- Takes the drive from a small pinion and passes it to a larger one on its own axis, inside a servo.
- z = 0 is the wheel's seat on the larger pinion's shoulder.
- Driving pinion: 12 teeth, module 0.3, 20 degrees, profile shift +0.35, hardened steel, axis 8.1 mm away, teeth from z -0.4 to 2.0.
- Larger pinion: spigot 4.02 mm across, z 0 to 2.0, fixed in the wheel; its end must stand free as a thrust face.
- On the opposite side, a turning hub 6.5 mm across has its axis 10.0 mm away.
- Stall torque 0.26 N m, friction included; greased, up to about 200 rpm.
- 30,000 a year.

With 8.1 mm centres and module 0.3 the pair has 54 teeth, so the wheel gets 42. Its profile shift of -0.35 balances the pinion's. The tip diameter is 12.98 mm, which leaves 0.26 mm to the neighbouring hub.

At stall the teeth carry 0.26 / 0.0063 = 41 N against a hardened pinion. Brass would be the soft side of that pair, so the wheel is 16MnCr5 too, turned, hobbed and case-hardened.

It is a plain disc 1.8 mm thick, so the 2.0 mm spigot stands 0.2 mm proud. The 4.00 mm bore grips the 4.02 mm spigot, and a 0.2 mm chamfer leads it in.

CAD program (build123d, mm):

```python
"""Wheel 3, drawn the other way up from the brief: its seat on the larger pinion's shoulder is the chamfered face at z = 1.8."""

import math
from collections import namedtuple
from build123d import *

Gear = namedtuple("Gear", "module teeth shift tip_d")
WHEEL_3 = Gear(0.3, 42, -0.35, 12.98)
PRESSURE_ANGLE, BACKLASH = 20, 0.02
BORE_CHAMFER = 0.2
WHEEL_3_T = 1.8
WHEEL_3_BORE = 4
UP = (Align.CENTER, Align.CENTER, Align.MIN)
DOWN = (Align.CENTER, Align.CENTER, Align.MAX)


def polar(radius, angle):
    return radius * math.cos(angle), radius * math.sin(angle)


def toothed(gear):
    """The outline of an involute gear, one tooth centred on +x."""
    alpha = math.radians(PRESSURE_ANGLE)
    pitch_r = gear.module * gear.teeth / 2
    base_r, tip_r = pitch_r * math.cos(alpha), gear.tip_d / 2
    root_r = pitch_r + gear.module * (gear.shift - 1.25)
    thickness = gear.module * (math.pi / 2 + 2 * gear.shift * math.tan(alpha)) - BACKLASH

    def half_angle(radius):
        roll = math.acos(min(base_r / radius, 1))
        return thickness / (2 * pitch_r) + math.tan(alpha) - alpha - math.tan(roll) + roll

    foot_r = max(base_r, root_r)
    radii = [foot_r + (tip_r - foot_r) * (k / 4) ** 1.5 for k in range(5)]
    step = 2 * math.pi / gear.teeth
    with BuildLine() as tooth:
        for side in (-1, 1):
            Spline([polar(r, side * half_angle(r)) for r in radii])
            if root_r < foot_r:
                Line([polar(r, side * half_angle(foot_r)) for r in (root_r, foot_r)])
        ThreePointArc([polar(tip_r, side * half_angle(tip_r)) for side in (-1, 0, 1)])
        ThreePointArc([polar(root_r, a) for a in (half_angle(foot_r), step / 2, step - half_angle(foot_r))])
    with BuildSketch() as outline:
        make_face([edge.rotate(Axis.Z, 360 * k / gear.teeth) for k in range(gear.teeth) for edge in tooth.edges()])
    return outline.sketch


gear = WHEEL_3
thickness = WHEEL_3_T
bore = WHEEL_3_BORE

with BuildPart() as disc:
    extrude(toothed(gear), thickness)
    Cylinder(bore / 2, thickness, align=UP, mode=Mode.SUBTRACT)
    with Locations((0, 0, thickness)):
        Cone(bore / 2, bore / 2 + BORE_CHAMFER, BORE_CHAMFER, align=DOWN, mode=Mode.SUBTRACT)

result = disc.part
```
